Design the housing of a sixteen-cup vacuum gripper. It joins a lid above to a cup plate below, and leads vacuum to four separate zones of four cups. The datum is the centre; each corner is alike.

The lid is 264 x 184 mm, with M4 screws on a 248 x 168 mm rectangle. The cups stand four by four, at 75 x 48 mm pitch. The cup plate seals with foam against the housing's flat underside, and has eight M4 screws at x = ±37.5 and ±100, y = ±48.

Inside each zone go a pump at (58, 48), 36 mm high, with a port in its foot and its motor reaching x = 118; a valve with its port at (28, 72); and an M5 vacuum sensor at (24, 24). A control module sits in the middle.

Cartons are 200 mm wide, so the housing stays narrower. They pull with 200 N. Mass counts against the payload. 100 a year.

The body is both an equipment box and an air manifold, so it must be tight and flat underneath. I mill it from 6061 plate in two set-ups; at this volume a casting would still need machining and could leak through pores.

It matches the lid at 264 x 184 mm and is 45 mm high. A 7 mm floor leaves 38 mm inside, 2 mm more than the pump. The walls are 3.5 mm, to save mass. The pocket's corners have a 30 mm radius, which leaves metal for the lid's M4 threads; a tight corner would cut into them.

Grooves 8 mm wide and 3 mm deep in the underside form an H for each zone. They join four cups to pump, valve and sensor, and the foam closes them. No hose is needed, and 4 mm of floor remains above.

The pumps are screwed from below through countersunk holes, the valves and module from above into M3 threads. The lower edge has a 5 mm chamfer.

CAD program (CadQuery, mm):

```python
"""Gripper body. The origin is the centre of its top face, on which the lid lies; the underside is at z = -45."""

import math
import cadquery as cq

GRIP_L = 264
GRIP_W = 184
GRIP_H = 45
GRIP_CORNER = 12
GRIP_CHAMFER = 5
GRIP_WALL, GRIP_FLOOR, GRIP_POCKET_R, CHANNEL_W, CHANNEL_DEPTH = 3.5, 7, 30, 8, 3
LID_T = 5
LID_SCREWS = (248, 168)
CUP_PITCH = (75, 48)
PUMP_AT, PUMP_SCREWS, PUMP_PORT = (58, CUP_PITCH[1]), (26, 22), 5
VALVE_X = 19
VALVE_PORT_X = 9
VALVE_SCREWS = 9
SENSOR_AT = (24, CUP_PITCH[1] / 2)
MODULE_SCREWS = 72
PITCH = {4: 0.7}
CLEAR = {3: 3.4}
SINK, PROUD = 0.4, 0.1  # together, how far a countersunk head lies under the face

ZONES = [(i, k) for i in (-1, 1) for k in (-1, 1)]


def zone_places(x, y):
    """The same spot in each zone."""
    return [(i * x, k * y) for i, k in ZONES]


def tap_drill(d):
    return round((d - PITCH[d]) * 20) / 20


def cut_channel(part, a, b):
    """Cuts a vacuum channel between two ends, in each zone."""
    length = math.dist(a, b) + CHANNEL_W
    angle = 90 if a[0] == b[0] else 0
    return (
        part.pushPoints(zone_places((a[0] + b[0]) / 2, (a[1] + b[1]) / 2))
        .slot2D(length, CHANNEL_W, angle)
        .cutBlind(-CHANNEL_DEPTH)
    )


pocket = (
    cq.Workplane("XY")
    .rect(GRIP_L - 2 * GRIP_WALL, GRIP_W - 2 * GRIP_WALL)
    .extrude(GRIP_FLOOR - GRIP_H)
    .edges("|Z")
    .fillet(GRIP_POCKET_R)
)

body = (
    cq.Workplane("XY")
    .rect(GRIP_L, GRIP_W)
    .extrude(-GRIP_H)
    .edges("|Z")
    .fillet(GRIP_CORNER)
    .faces("<Z")
    .edges()
    .chamfer(GRIP_CHAMFER)
    .cut(pocket)
)

# Blind threads for the lid screws
thread_depth = math.ceil(2 * (12 - LID_T + SINK + 1.5 * PITCH[4])) / 2
drilled_depth = thread_depth + math.ceil(4 * PITCH[4]) / 2
body = (
    body.pushPoints(zone_places(LID_SCREWS[0] / 2, LID_SCREWS[1] / 2))
    .hole(4, thread_depth)
    .pushPoints(zone_places(LID_SCREWS[0] / 2, LID_SCREWS[1] / 2))
    .hole(tap_drill(4), drilled_depth)
)

# Vacuum channels under the body: an H for each zone, with the pump on its bar and the valve and the sensor on its inner ends
(px, py), x = CUP_PITCH, PUMP_AT[0]
body = body.faces("<Z").workplane(origin=(0, 0, 0))
body = cut_channel(body, (VALVE_X + VALVE_PORT_X, 1.5 * py), (1.5 * px, 1.5 * py))
body = cut_channel(body, (x, 1.5 * py), (x, py / 2))
body = cut_channel(body, SENSOR_AT, (1.5 * px, py / 2))

# Holes through the floor, from the underside
plate_screws = zone_places(px + 25, py) + zone_places(px / 2, py)
pump_screws = [
    (cx + i * PUMP_SCREWS[0] / 2, cy + k * PUMP_SCREWS[1] / 2)
    for cx, cy in zone_places(*PUMP_AT)
    for i, k in ZONES
]
valve_screws = [
    (cx, cy + side * VALVE_SCREWS / 2)
    for cx, cy in zone_places(VALVE_X, 1.5 * py)
    for side in (-1, 1)
]
module_screws = [(0, side * MODULE_SCREWS / 2) for side in (-1, 1)]

result = (
    body.pushPoints(plate_screws)
    .hole(4)
    .pushPoints(zone_places(*PUMP_AT))
    .hole(PUMP_PORT)
    .pushPoints(pump_screws)
    .cskHole(CLEAR[3], 2 * (1.12 * 3 + SINK + PROUD), 90)
    .pushPoints(zone_places(*SENSOR_AT))
    .hole(5)
    .pushPoints(zone_places(VALVE_X + VALVE_PORT_X, 1.5 * py))
    .hole(4)
    .pushPoints(valve_screws + module_screws)
    .hole(3)
)
```
